Please design the outer side plate of the left crawler. We need two a year. Measure x forward and z up from a point on the ground line.

- Four roller axles end against its track side at x = -224, -12, 200 and 412, z = 60, each with an M10 screw.
- The idler axle, at x = -413.5, z = 105, carries a 39.6 mm guide collar and moves back 25 mm to tension the track. Its tensioner is held by M6 screws at x = -368, z = 77 and 133; its 13 mm bolt head at x = -328 must be reached from outside.
- A bearing housing on the track side has a 60 mm spigot at (520, 140) and four M6 threads on a 90 mm circle, straight above, below, before and behind its centre.
- Outside, a rail runs at z = 210 and takes M6 nuts anywhere.
- A cover needs M5 threads at (360, 90) and (568, 112).

The front roller puts 1.1 kN on the plate. The track runs close by, so nothing may stand proud on that side at the rail. Expect mud and stones.

One flat plate can hold every axle in line, so I cut it by laser from 5 mm S235 and zinc plate it against mud. At the front roller, 1,100 N / (10 × 5 mm) gives 22 MPa under the screw.

The idler's slot is 150 × 40 mm. It guides the 39.6 mm collar over its travel, and it also exposes the tension bolt's head to a spanner. The tensioner's screws sit 28 mm above and below the slot's centre line, clear of its edges.

The four rail screws are countersunk from the track side, so their heads lie below the face beside the moving rubber. The housing's screws are countersunk from outside. The spigot hole is 60.3 mm.

The cover's M5 threads are tapped straight into the plate, since no hand reaches a nut behind it. The lower edge stands 18 mm above the ground line, with sloped ends and 12 mm corner radii. Two more slots of the same size lie further forward.

The part in CadQuery (millimetres):

```python
"""Left skirt plate. X runs forward and Y up from the point on the ground line; Z = 0 is the outer face, and Z = 5 the track side."""

import cadquery as cq

BOTH = (-1, 1)
CLEAR = {3: 3.4, 4: 4.5, 5: 5.5, 6: 6.6, 8: 9, 10: 11}  # ISO 273 medium
SUNK_BELOW = 0.3
LOW_Z = 210
TRACK_T = 10
TREAD_H = 10
PLATE_T = 5
SPROCKET_AT = (520, 140)
IDLER_R = 85
ROLLER_R = 40
IDLER_AT, ROLLER_Z = (-413.5, IDLER_R + TRACK_T + TREAD_H), ROLLER_R + TRACK_T + TREAD_H
ROLLERS_X = (-224, -12, 200, 412)
SKIRT = ((-500, 75), (-448, 18), (435, 18), (590, 105), (590, 225), (-500, 225))  # the lower edge and the sloped ends stay 12 mm inside the tread, so that rubber meets a step first
SKIRT_SLOTS, SKIRT_SLOT_L, SKIRT_SLOT_H = (-385, -125, 105), 150, 40
SKIRT_SCREWS = (-400, -100, 200, 420)
OVAL_SCREWS = ((360, 90), (568, 112))
TENSION_SCREWS = 28
TENSIONERS = {"skirt": (-368, "Tension bolt", 60), "cheek": (-300, "Long tension bolt", 130)}
HOUSING_PCD = 90
HOUSING_SPIGOT = 60


def countersunk(workplane, d):
    """Through holes for ISO 10642 screws, whose heads lie just below the face."""
    return workplane.cskHole(CLEAR[d], 2.24 * d + 2 * SUNK_BELOW, 90)


piece = cq.Workplane("XY").polyline(SKIRT).close().extrude(PLATE_T).edges("|Z").fillet(12)

# Slots, roller axles, tension blocks, the sprocket's bearing housing and the tapped holes
piece = (
    piece.faces(">Z")
    .workplane(origin=(0, 0, PLATE_T))
    .pushPoints([(x, IDLER_AT[1]) for x in SKIRT_SLOTS])
    .slot2D(SKIRT_SLOT_L, SKIRT_SLOT_H)
    .cutThruAll()
    .pushPoints([(x, ROLLER_Z) for x in ROLLERS_X])
    .hole(CLEAR[10])
    .pushPoints([(TENSIONERS["skirt"][0], IDLER_AT[1] + s * TENSION_SCREWS) for s in BOTH])
    .hole(CLEAR[6])
    .pushPoints([SPROCKET_AT])
    .hole(HOUSING_SPIGOT + 0.3)
    .pushPoints(OVAL_SCREWS)
    .hole(5)
)

# Housing screws, sunk in the outer face
piece = countersunk(
    piece.faces("<Z").workplane(origin=(*SPROCKET_AT, 0)).polarArray(HOUSING_PCD / 2, 0, 360, 4), 6
)

piece = countersunk(
    piece.faces(">Z").workplane(origin=(0, 0, PLATE_T)).pushPoints([(x, LOW_Z) for x in SKIRT_SCREWS]), 6
)  # flush beside the track's edge

result = piece
```
